This pinion sits on the shaft of a small 3 V motor in a walking toy and drives a crown gear at a reduction of 3:1.

Datum: the motor's front face, on the shaft axis. The shaft is 2 mm in diameter and 9 mm long; a 6.1 mm boss covers its first 1.6 mm. The crown gear is acetal, with 24 teeth of module 0.5 that cross the shaft between 6.9 and 8.0 mm from the datum. Their tips come to 1.8 mm from the shaft's axis and their roots lie at 2.9 mm.

It turns at 8,640 rpm both ways, with 1 mN·m in use and about 3.6 mN·m at a stall. It must not slip on the shaft. The gearbox is greased and closed. 100,000 a year.

Three to one on 24 teeth means 8 teeth. So few would be badly undercut, so I shift the profile outward by 0.4 module, which thickens the roots. The addendum is cut to 0.8 module so that the tips keep a land of about 0.2 mm. That puts the tips at a radius of 2.6 mm, 0.3 mm clear of the crown's roots. My own roots, at 1.57 mm, clear its tips by 0.2 mm.

I mould it in nylon, which runs well against acetal. At a stall the teeth carry only 3.6/2 = 1.8 N.

The bore is 1.95 mm for a press fit on the plain 2 mm shaft, with 0.6 mm of nylon left under the roots. At 5 mm long, the pinion covers the crown's narrow teeth with room for error along the shaft and has a long grip. It ends flush with the shaft and stays clear of the motor's boss.

The part in build123d (millimetres):

```python
"""Motor pinion. Its origin is its end toward the motor, on the shaft's axis, 4 mm from the motor's front face; z points to the shaft's tip."""

import math
from build123d import *

MODULE = 0.5
SHIFT = 0.4
BACKLASH = 0.05
PINION_Z = 8
SHAFT_GRIP = 1.95
PINION_L = 5


def polar(centre, radius, angle):
    return centre[0] + radius * math.cos(math.radians(angle)), centre[1] + radius * math.sin(math.radians(angle))


CUT = Mode.SUBTRACT


def peg(at, d, root, tip, mode=Mode.ADD, draft=0.5, lead=0):
    """A round post or hole along z, of diameter d at its tip, that widens toward its root; lead chamfers a post's tip or a hole's mouth."""
    length = abs(tip - root)
    radius = lambda z: d / 2 + (length - z) * math.tan(math.radians(draft))
    side = [(radius(0), 0), (d / 2, length)]
    if lead and mode == CUT:
        side[:1] = (radius(0) + lead, 0), (radius(lead), lead)
    elif lead:
        side[1:] = (radius(length - lead), length - lead), (d / 2 - lead, length)
    profile = Face(Wire.make_polygon([(r, 0, z) for r, z in ((0, 0), *side, (0, length))]))
    revolve(Pos(*at, root) * Rot(X=0 if tip > root else 180) * profile, Axis((*at, 0), (0, 0, 1)), mode=mode)


def drum(at, d, z0, z1, mode=Mode.ADD, lead=0):
    peg(at, d, z0, z1, mode, 0, lead)


def gear(teeth, shift, module):
    """An involute outline with a tooth on +x."""
    pitch, angle = module * teeth / 2, math.radians(20)
    base, root, tip = pitch * math.cos(angle), pitch + module * (shift - 1.25), pitch + module * (shift + (0.8 if teeth <= 10 else 1.1 if shift < 0 else 1))
    involute = lambda a: math.tan(a) - a
    half = lambda r: math.degrees((module * (math.pi / 2 + 2 * shift * math.tan(angle)) - BACKLASH) / (2 * pitch) + involute(angle) - involute(math.acos(min(base / r, 1))))
    radii = (max(base, root), (max(base, root) + tip) / 2, tip)
    edges = []
    for k in range(teeth):
        point = lambda r, side, n=k: polar((0, 0), r, 360 * n / teeth + side * half(r))
        edges += [Edge.make_three_point_arc(*[point(r, side) for r in radii]) for side in (-1, 1)]
        edges += [Edge.make_line(point(tip, -1), point(tip, 1)), Edge.make_line(point(root, 1), point(root, -1, k + 1))]
        edges += [Edge.make_line(point(root, side), point(base, side)) for side in (-1, 1) if base > root]
    return Face(Wire(edges))


def teeth_between(teeth, shift, z0, z1, module=MODULE):
    extrude(Pos(Z=z0) * gear(teeth, shift, module), z1 - z0, dir=(0, 0, 1))


with BuildPart() as pinion:
    teeth_between(PINION_Z, SHIFT, 0, PINION_L)
    drum((0, 0), SHAFT_GRIP, 0, PINION_L, CUT)

result = pinion.part
```
